- Job: the magnetic core of a choke that keeps thyristor firing noise off the 230 V, 50 or 60 Hz output of an alternator. The wound choke needs about 0.3 mH.
- Winding: 64 turns of copper wire, 1 mm thick over its enamel, wound directly on the core. It carries the core; its two ends are soldered into a circuit board.
- Current: one-way pulses, once per cycle, of 4 A in steady running and 5.3 A during load steps.
- Room for the wound choke, centred on its place on the board: 26 mm along the board at the choke's half height, 20 mm across, and 29 mm above the board.
- Surroundings: -40 to +70 °C, engine vibration, damp and dust. Soft resin covers the lowest 3.5 mm above the board.
- Quantity: 20,000 a year.

The pulses always magnetise the core the same way, so it must store energy without saturating. I choose pressed iron powder, whose spread-out gaps allow a closed ring.

The ring measures 23 mm outside, 14 mm inside and 9.5 mm wide. Its section is 41.5 mm² and its mean path 58 mm. At a relative permeability of 80, L = µ0 x 80 x 64² x 41.5 mm² / 58 mm = 0.29 mH. At 5.3 A the flux density is at most µ0 x 80 x 64 x 5.3 A / 0.058 m = 0.59 T. Iron powder takes that without a sharp saturation; a gapped ferrite of this size would saturate near 0.4 T. But the powder's permeability falls as the current rises. At 4 A the field is 64 x 4 A / 0.058 m = 4,400 A/m, where usual grades keep about half of it. So the choke has its 0.29 mH when the thyristor fires, with the current still near zero, and only about 0.15 mH at the top of the pulse. The noise must therefore be measured at the full 4 A before the core is settled.

The 14 mm eye, 13.7 mm once coated, takes 39 turns in the first layer and the other 25 in a second. A 12 mm eye would hold only 60 in two layers. Outside, all 64 lie in one layer, about 25 mm across, within the 26 mm allowed.

The section's corners have a 1.2 mm radius, so the wire does not bend over a sharp edge. A 0.15 mm epoxy coat insulates the core from the winding. The plain ring presses along its axis without undercuts.

The part in build123d (millimetres):

```python
"""Choke core."""

from build123d import *

COIL_D = 25.5
CORE_D, CORE_EYE, CORE_W, CORE_R = 23, 14, 9.5, 1.2
choke_axis = Axis((0, 0, COIL_D / 2), (0, 1, 0))


def ring_section(outside, eye, width, radius):
    """The section of a ring about the choke's axis."""
    with BuildSketch(Plane.XY.offset(COIL_D / 2)) as profile:
        with Locations(((outside + eye) / 4, 0)):
            RectangleRounded((outside - eye) / 2, width, radius)
    return profile.sketch


with BuildPart() as core:
    revolve(ring_section(CORE_D, CORE_EYE, CORE_W, CORE_R), choke_axis)

result = core.part
```
